Between a tool plate's side and its round connector we need a piece that holds the connector about 11 mm off, so that the wires behind it have room to bend. Datum: the connector's axis where it meets the plate's flat side.

The flat has a 32 mm wire opening, 32.8 mm at its chamfered mouth, and four M3 threads on a 34.9 mm square. The connector has a 44.5 mm square flange, and its 34.9 mm round body reaches 8 mm behind it. A gasket, about 1.25 mm thick when clamped, lies under the flange. On the flat, seal with an O-ring of 37 mm bore and 1.5 mm cord. The same four screws clamp everything.

The tool's surface lies 23 mm below the axis and must not be touched. Expect dust, splashes and 0 to 60 °C. Quantity is 400 a year.

A plain block does this: 10 mm thick, which with the clamped gasket puts the flange 11.25 mm off the flat. It is 45 mm high, so its lower edge stays 0.5 mm above the tool, and 50 mm wide, with corners cut by 5 mm.

The 35.5 mm bore clears the connector's body by 0.3 mm all round. On the flat's side a recess of 40 mm diameter and 1.15 mm depth holds the O-ring. It squeezes the 1.5 mm cord by 0.35 mm, or 23%, and the ring lands outside the chamfered opening. Four 3.4 mm holes pass the M3 screws and keep 3 mm of material between themselves and the recess.

Acetal is light, does not corrode and mills cleanly from plate. Recess, bore and holes are cut from the O-ring side in one setting, so they agree; the block is then turned over, faced and chamfered.

The model, in CadQuery:

```python
"""Spacer. z = 0 lies on the plate's flat side."""

import cadquery as cq

LEAD_IN = 0.4
SHELL_HOLES = 34.9
SPACER_W, SPACER_H, SPACER_T, SPACER_CORNER = 50, 45, 10, 5
SPACER_BORE, SCREW_HOLE_D = 35.5, 3.4
ORING_BORE, ORING_CORD, ORING_SEAT_DEPTH = 37, 1.5, 1.15
ORING_SEAT_D = ORING_BORE + 2 * ORING_CORD
OUTLET_SCREWS = [(x * SHELL_HOLES / 2, y * SHELL_HOLES / 2) for x, y in ((1, 1), (-1, 1), (-1, -1), (1, -1))]

spacer = (
    cq.Workplane("XY")
    .box(SPACER_W, SPACER_H, SPACER_T, centered=(True, True, False))
    .edges("|Z")
    .chamfer(SPACER_CORNER)
    .faces(">Z")
    .workplane(origin=(0, 0, SPACER_T))
    .cskHole(SPACER_BORE, SPACER_BORE + 2 * LEAD_IN, 90)
    .faces("<Z")
    .workplane(origin=(0, 0, 0))
    .circle(ORING_SEAT_D / 2)
    .cutBlind(-ORING_SEAT_DEPTH)
    .faces(">Z")
    .workplane(origin=(0, 0, SPACER_T))
    .pushPoints(OUTLET_SCREWS)
    .hole(SCREW_HOLE_D)
)

result = spacer
```
